Each eyepiece of a pair of opera glasses slides 7 mm toward the eye on this tube, in a greased 18 mm H7 bore about 19.5 mm long. A 1.5 mm plate with a 14.3 mm hole links the two eyepieces, 65 mm apart, and is to be clamped between this part and an eyecup threaded M14 × 0.5; with the plate's front face as datum, the guide bore starts 0.45 mm ahead when closed, the objective lens leaves 26 mm of room ahead, and the eyecup has 3.0 mm of free depth behind the plate. A converging beam, up to 16 mm wide at the front and 10 mm at the rear, must pass without stray reflections, and the play should stay below 0.08 mm. Once in place, the part can be held only from its front end while the eyecup is tightened. We need 40,000 a year.

A push on one eyecup acts off-centre and tries to lock both slides, so length in the guide matters most. A 23 mm tube keeps 15.2 mm bearing at full stroke, and the pair locks only above a friction of 15.2/65 = 0.23.

It is turned from C360 brass, polished and nickel plated. The outside is 17.96 mm h7, which leaves 0.03 to 0.07 mm of play after plating. The 16.8 mm bore passes the beam and leaves a 0.58 mm wall.

A shoulder clamps the plate, and an M14 × 0.5 spigot 4.1 mm long reaches 2.6 mm into the eyecup. The spigot's bore is only 11 mm, so it doubles as a stop for stray light; the inside is lacquered black.

Slots 1.5 mm wide and 1.2 mm deep across the front end take a key. They lie top and bottom, away from the sides that bear. A 1 mm hole underneath lets the greased tube breathe, except in about the last millimetre inward, where the guide covers it.

The model, in FreeCAD:

```python
"""Draw tube. The narrow bore of its spigot is the diaphragm against stray light."""

import FreeCAD as App
import Part
from FreeCAD import Vector

SLIDE_PLAY = 0.04  # off the draw tube, whose guide is not plated
BREAK = 0.2
LEAD_IN, RELIEF = 0.35, 1.3  # chamfer and relief groove of the spigot's thread
CUP_THREAD = 14
GUIDE_D, TUBE_BORE, TUBE_SPIGOT_L = 18, 16.8, 4.1
TUBE_L = 23  # over 15 of it still bear in the guide at the end of the stroke
DIAPHRAGM_D, DIAPHRAGM_Z = 11, 1
VENT_D, VENT_Z = 1, 2  # the greased tube is a piston, and breathes through its underside
SLOT_W = 1.5
TUBE_SLOT_DEPTH = 1.2


def spigot(thread, length):
    """A threaded spigot that ends at z = -length, with its lead-in, and its relief behind z = 0."""
    root = thread - 2 * LEAD_IN
    return [(root, -length), (thread, LEAD_IN - length), (thread, -RELIEF), (root, -RELIEF), (root, 0)]


TUBE_D = GUIDE_D - SLIDE_PLAY
TUBE_OUT = [*spigot(CUP_THREAD, TUBE_SPIGOT_L), (TUBE_D, 0), (TUBE_D, TUBE_L - LEAD_IN), (TUBE_D - 2 * BREAK, TUBE_L)]
TUBE_IN = [(DIAPHRAGM_D, -TUBE_SPIGOT_L), (DIAPHRAGM_D, DIAPHRAGM_Z), (TUBE_BORE, DIAPHRAGM_Z), (TUBE_BORE, TUBE_L)]


def half_section(outside, inside):
    corners = outside + inside[::-1]
    points = [Vector(d / 2, 0, z) for d, z in corners]
    return Part.Face(Part.makePolygon(points + points[:1]))


tube = half_section(TUBE_OUT, TUBE_IN).revolve(Vector(0, 0, 0), Vector(0, 0, 1), 360)

# for a key; upright, off the sides that bear
slot = Part.makeBox(SLOT_W, 2 * TUBE_D, 2 * TUBE_SLOT_DEPTH, Vector(-SLOT_W / 2, -TUBE_D, TUBE_L - TUBE_SLOT_DEPTH))
vent = Part.makeCylinder(VENT_D / 2, TUBE_D, Vector(0, 0, VENT_Z), Vector(0, -1, 0))

result = tube.cut(slot).cut(vent)
Part.show(result)
```
